A flat reducer in a robot's wrist comes open on its outer side. Close it, and carry the outer bearing of its input shaft.

Z = 0 is the reducer's outer face, positive outward. The ring is 90 mm across, with a recess 76 mm wide and 2.5 mm deep, and takes twelve M3 screws on an 84 mm circle. Inside, the spinning wave generator is 49 mm wide and ends at Z −8. The sealed bearing, 12 × 21 × 5 mm, lies from Z −6 to −1. A pulley flange of 31 mm spins from Z 2 outward, and its belt crosses the cover from Z 4.5. The belt's two spans run 13 to 15 mm to each side of the line to the motor, and one of the screws lies on that line.

Belt pull loads the bearing with about 320 N at up to 5,940 rpm. Grease must stay in. The shaft must run true to the reducer. 300 pieces a year.

Everything here depends on the bearing running true to the ring. I turn the cover from 6061-T6 and cut the locating spigot and the bearing seat in one chucking.

The spigot is 75.96 mm for the 76 mm recess and 2 mm deep, so the cover seats on the ring's face and not on the recess floor. The bearing sits in a 29 mm boss that reaches in to Z −6, still 2 mm from the wave generator. A lip with an 18 mm hole backs the outer ring and lets the shaft through. The bearing's own seals close the shaft's way, and a thin film of anaerobic flange sealant closes the joint on the ring's face.

Outside there is little room. The plate is 3 mm thick, which leaves 1.5 mm under the belt. The heads of the cap screws reach Z 6, and the belt's spans pass between them with 3 mm to spare. Round the shaft it is recessed by 1.5 mm over a 34 mm circle, so the pulley's flange turns with 0.5 mm below it and 1.5 mm round it.

The part in OpenSCAD (millimetres):

```openscad
/* Bend cover. Keeps the reducer's grease in, and carries the pulley's outer bearing, which is a sealed one.

Z runs outward. The reducer's outer face, which is the brief's Z = 0, lies at z = 23 here.
*/

$fn = 192;

eps = 0.01;

SLIP = 0.04;  // comes off a spigot's diameter
CLEAR_M3 = 3.4;  // ISO 273 medium

BELT_PITCH = 3;
BELT_TEETH = 30;
BELT_CORD = 0.38;  // pitch line above the pulley

FLAT_RING = [90, 6, 23];  // diameter, z from, z to
FLAT_RING_PCD = 84;  // its screws
FLAT_RING_SCREWS = 12;
FLAT_RECESS = [76, 2.5];  // the cover's seat
BEND_COVER_T = 3;
BEND_PULLEY_Z = 25;
BEND_BEARING_Z = 17;
BEARING_6801 = [12, 21, 5];  // bore, outer diameter, width

lead_in = 0.3;

module bend_cover_section() {
    z = FLAT_RING[2];
    deep = FLAT_RECESS[1];
    seat = BEARING_6801[1] / 2;
    mouth = BEND_BEARING_Z;
    rim = FLAT_RING[0] / 2 - 0.1;
    pilot = (FLAT_RECESS[0] - SLIP) / 2;
    floor_z = mouth + BEARING_6801[2];
    room = round(BELT_TEETH * BELT_PITCH / (2 * PI) - BELT_CORD) + 3;

    polygon([
        [seat, mouth + lead_in],
        [seat + lead_in, mouth],
        [seat + 4, mouth],
        [seat + 4, z - deep + 0.5],
        [pilot - lead_in, z - deep + 0.5],
        [pilot, z - deep + 0.5 + lead_in],
        [pilot, z],
        [rim, z],
        [rim, z + BEND_COVER_T],
        [room, z + BEND_COVER_T],
        [room, BEND_PULLEY_Z - 0.5],
        [seat - 1.5, BEND_PULLEY_Z - 0.5],
        [seat - 1.5, floor_z],
        [seat, floor_z]
    ]);
}

module bend_cover_holes() {
    for (k = [0 : FLAT_RING_SCREWS - 1])
        rotate([0, 0, 360 * k / FLAT_RING_SCREWS])
            translate([FLAT_RING_PCD / 2, 0, FLAT_RING[2] - 0.5])
                cylinder(d = CLEAR_M3, h = BEND_COVER_T + 0.5 + eps);
}

difference() {
    rotate_extrude() bend_cover_section();
    bend_cover_holes();
}
```
